The forearm of a 150 kg manipulator swings level under an elbow and carries a wrist at its far end. This part is its beam. Measure along it from the elbow's axis.

- Elbow: a round plate, 146 mm across and 15 mm thick, lies on the beam's top at 0. Six M12 screws at radius 62 pass through it; two lie on the beam's centreline and run out below the plate
- Wrist: an upright round housing, 90 mm outside and 120 mm high, at 1300 mm
- A brake strap sits astride the beam, 80 mm between its sides, with M5 screws at mid-height at 1135 and 1165 mm
- A 21 mm conduit enters at the rear end and leaves below at about 1065 mm, through an oval grommet for a 90 × 32 mm slot
- Bending at the elbow: 3.2 kN m, with the tip to sink under 5 mm by the beam's own bending under the part, whose centre hangs up to 0.19 m beyond the wrist
- Indoors, coolant mist; 60 a year

The strap sets the width at 80 mm, and the conduit wants a hollow beam. An 80 × 80 × 5 mm box tube in S355 has a section modulus of about 33 cm³, so 3.2 kN m gives 97 MPa, or about 110 at the screw holes. Under the 150 kg part its tip sinks 3.9 mm (1471 N × 1300³ / (3 × 210,000 × 1.31 million)), and the part's overhang adds 0.9.

The tube is sawn, and runs 75 mm behind the elbow's axis so that it lies under the 146 mm plate from end to end. Its front end is milled to a 90 mm half round that fits the wrist housing for welding.

The 90 × 32 mm hose slot is in the underside at 1065 mm, far from the elbow, where bending is small. Two 13.5 mm holes in the top let the M12 drill, tap and screws run out. The four M5 threads for the strap are tapped after welding.

The part in CadQuery (millimetres):

```python
"""Forearm tube."""

import cadquery as cq

CLEAR = {3: 3.4, 4: 4.5, 5: 5.5, 6: 6.6, 8: 9, 10: 11, 12: 13.5, 16: 17.5, 20: 22, 24: 25}
HOSE_SLOT_W = 32
HOSE_SLOT_L = 90
ELBOW_BOLT_R = 62
FOREARM_L = 1300
FOREARM_W = 80
FOREARM_WALL = 5
FOREARM_BACK = 75
FOREARM_SLOT = 1065
WRIST_D = 90
STRAP_Y = 150
STRAP_SCREW_Y = 15
SIDES = (1, -1)


def box_section(width, wall, length, plane):
    return (
        plane.rect(width, width)
        .extrude(length)
        .edges("|Y")
        .fillet(2 * wall)
        .faces("<Y or >Y")
        .shell(-wall)
    )


tube = box_section(
    FOREARM_W,
    FOREARM_WALL,
    -FOREARM_BACK - FOREARM_L,
    cq.Workplane("XZ").workplane(offset=FOREARM_BACK),
)

wrist = cq.Workplane("XY").center(0, FOREARM_L).circle(WRIST_D / 2).extrude(FOREARM_W, both=True)
hose_slot = (
    cq.Workplane("XY")
    .center(0, FOREARM_SLOT)
    .slot2D(HOSE_SLOT_L, HOSE_SLOT_W, 90)
    .extrude(-FOREARM_W)
)
# drill, tap and screw run out of the elbow's round plate into these
elbow_holes = (
    cq.Workplane("XY", origin=(0, 0, FOREARM_W / 2))
    .pushPoints([(0, s * ELBOW_BOLT_R) for s in SIDES])
    .circle(CLEAR[12] / 2)
    .extrude(-FOREARM_WALL)
)
strap_holes = (
    cq.Workplane("YZ")
    .pushPoints([(FOREARM_L - STRAP_Y + k * STRAP_SCREW_Y, 0) for k in SIDES])
    .circle(5 / 2)
    .extrude(FOREARM_W, both=True)
)

result = tube.cut(wrist).cut(hose_slot).cut(elbow_holes).cut(strap_holes)
```
